This is the floor of a spraying drone's front frame, and 500 are needed a year. It ties together two corner blocks that carry the arms; at full thrust each pulls it outward with 1.3 kN. In mm ahead of the aircraft's middle / to each side, the blocks take M4 screws at 137/171 and 163/146.5 and 6 mm pins at 143/185 and 190.2/138.4, and the legs M5 screws at 204.8/108.3 and 216.4/114.2. An electronics tub above has M3 studs at 146.5 and 182.5/70, a 0.4 kg pump below hangs on M4 at 140 and 216/28, and covers take M3 screws from outside at 250/98, 256/76, 312/40 and 333/50. Hoses pass at 284/44, leads at 246/0, near 317/0 and, right only, at 178/96. The tank begins at 128, the nose's skin at 345, and spray gets in.

Everything here bolts to one plane, so a flat plate does the job. I cut it by laser from 2 mm 5052-H32, which resists spray and needs no tool of its own.

Across the centre line, the window and the lead's hole leave 167 mm of width. The arms' 1.3 kN gives 1,300 / (167 x 2) = 4 MPa there on average, so the openings cost little strength. Two windows of 26 x 28 mm pass the hoses, and one of 26 x 44 mm the camera's lead, all with 4 mm corners. A 16 mm hole takes the grommet at 246, and an 18 mm hole clears the lead seal at 178.

Two millimetres is too thin to tap. The cover screws get self-clinching M3 nuts in 4.2 mm holes, and the pump gets pressed-in M4 studs, so nobody has to hold a nut inside a closed frame. These holes are drilled to size. The plate is anodised before the steel parts are pressed in. It runs from 131 to 340 mm ahead of the middle, clear of tank and nose.

The part in FreeCAD (millimetres):

```python
"""Front floor, drawn about the aircraft's middle: the nose points to -x, the right side to +y, and z = 0 is the underside."""

import math
import FreeCAD as App
import Part
from FreeCAD import Vector

ARM_ANGLE = 51
FRONT_Z = 353
PIN_X, PIN_Y, PIN_AHEAD, PIN_ASIDE, PIN_D = 143, 185, 6.5, 31, 6
SIDES = (-1, 1)
BLOCK_H = 60
DECK, DECK_X0 = 2, 131
DECK_SCREWS = [(137, 171), (163, 146.5)]
CATCH_B = -35
MOUNT_WAY_D = 16
SKID_Y = 169
SKID_LEAN = 11
LEG_RAKE = 20.5
FOOT_D = 36
SKID_KNEE = (-298, 69)  # x and height in the skid's plane
LEG_SCREWS = (-4, 9)
HOOD_SCREWS = [(x, s * y) for x, y in ((-333, 50), (-250, 98)) for s in SIDES]
NOSE_SCREWS = [(x, s * y) for x, y in ((-312, 40), (-256, 76)) for s in SIDES]
PUMP_AT = (-178, 0, 272)
PUMP_STUDS = [(x, y) for x in (-38, 38) for y in (-28, 28)]
BOARD_X = -164.5
BOARD_SCREWS = [(x, y) for x in (-18, 18) for y in (-70, 70)]
FLOOR_GRIP, SMALL_GRIP_D = (-178, 96), 14
X = Vector(1, 0, 0)
Z = Vector(0, 0, 1)
CLINCH = {3: (4.2, 6.3, 1.5), 4: (5.4, 7.9, 2)}  # self-clinching nuts: hole, body and height


def sin(angle):
    return math.sin(math.radians(angle))


def cos(angle):
    return math.cos(math.radians(angle))


def tan(angle):
    return math.tan(math.radians(angle))


def deck_z():
    """The underside of a deck."""
    return FRONT_Z - BLOCK_H / 2 - DECK


HINGE = App.Placement(Vector(PIN_X, PIN_Y, 0), App.Rotation(Z, ARM_ANGLE)) * App.Placement(
    Vector(-PIN_AHEAD, -PIN_ASIDE, 0), App.Rotation()
)  # the middle of a fold face: x along the arm, y toward the pin
CATCH = HINGE.multVec(Vector(0, CATCH_B, 0))


def skid_at(sy):
    """x along the aircraft, y up the skid's leaning plane."""
    return App.Placement(Vector(0, sy * SKID_Y, FOOT_D / 2), App.Rotation(X, 90 + sy * SKID_LEAN))


def leg_point(z):
    """The point of a leg's axis at a height, in the skid's plane."""
    x, up = SKID_KNEE
    rise = (z - FOOT_D / 2) / cos(SKID_LEAN)
    return Vector(x + (rise - up) * tan(LEG_RAKE), rise, 0)


def leg_way():
    return Vector(sin(LEG_RAKE), cos(LEG_RAKE), 0)


def leg_top(sy):
    """Under the deck, with x the way that the leg splays."""
    place = skid_at(sy)
    up = place.Rotation.multVec(leg_way())
    turn = math.degrees(math.atan2(-up.y, -up.x))
    return App.Placement(place.multVec(leg_point(deck_z())), App.Rotation(Z, turn))


def leg_screws():
    return [leg_top(sy).multVec(Vector(x, 0, 0)) for sy in SIDES for x in LEG_SCREWS]


def both_sides(half):
    """An anticlockwise outline from its +y half, which runs toward +x."""
    return [(x, -y) for x, y in half] + list(half)[::-1]


def mirrored(spots):
    return [(x, s * y) for x, y in spots for s in SIDES]


def rounded(points, radius):
    """A face with rounded corners."""
    corners = [Vector(x, y, 0) for x, y in points]
    count = len(corners)
    arcs = []
    for i, p in enumerate(corners):
        a = (corners[i - 1] - p).normalize()
        b = (corners[(i + 1) % count] - p).normalize()
        half = a.getAngle(b) / 2
        setback = radius / math.tan(half)
        middle = (a + b).normalize() * (radius / math.sin(half) - radius)
        arcs.append((p + a * setback, p + middle, p + b * setback))
    edges = []
    for i, arc in enumerate(arcs):
        edges.append(Part.Arc(*arc).toShape())
        edges.append(Part.LineSegment(arc[2], arcs[(i + 1) % count][0]).toShape())
    return Part.Face(Part.Wire(edges))


def deck(far, plain, windows, drilled):
    """A deck plate about the middle of the aircraft: far is the +y half of its outline beyond the corner block."""
    half = [(DECK_X0, 186), (PIN_X - 4, PIN_Y + 6.5), (PIN_X + 6, PIN_Y + 4.5), (CATCH.x + 6, CATCH.y + 7), *far]
    rounds = [(PIN_D + 0.2, -x, y) for x, y in mirrored([(PIN_X, PIN_Y), (CATCH.x, CATCH.y)])]
    rounds += [(4.5, -x, y) for x, y in mirrored(DECK_SCREWS)] + [(5.5, p.x, p.y) for p in leg_screws()] + plain
    plate = rounded(both_sides([(-x, y) for x, y in half[::-1]]), 3).extrude(Z * DECK)
    tools = []
    for x0, x1, y0, y1 in windows:
        window = rounded([(x0, y0), (x1, y0), (x1, y1), (x0, y1)], 4)
        window.translate(Vector(0, 0, -1))
        tools.append(window.extrude(Z * (DECK + 2)))
    for d, x, y in rounds + drilled:
        tools.append(Part.makeCylinder(d / 2, DECK + 2, Vector(x, y, -1)))
    return plate.cut(tools)


def deck_holes(d, spots):
    """Drilled to size, for pressed-in nuts and studs."""
    return [(d, x, y) for x, y in spots]


BOARD_POSTS = [(BOARD_X + x, y) for x, y in BOARD_SCREWS]
PUMP_POSTS = [(PUMP_AT[0] + x, y) for x, y in PUMP_STUDS]
FRONT_FLOOR_HOLES = deck_holes(CLINCH[3][0], HOOD_SCREWS + NOSE_SCREWS) + deck_holes(4, PUMP_POSTS)
METER_WAY = (-246, 0)

plain = [(3.5, *p) for p in BOARD_POSTS] + [(MOUNT_WAY_D, *METER_WAY), (SMALL_GRIP_D + 4, *FLOOR_GRIP)]
windows = [(-297, -271, -58, -30), (-297, -271, 30, 58), (-330, -304, -22, 22)]

result = deck([(214, 124), (236, 117), (256, 106), (340, 56)], plain, windows, FRONT_FLOOR_HOLES)
Part.show(result)
```
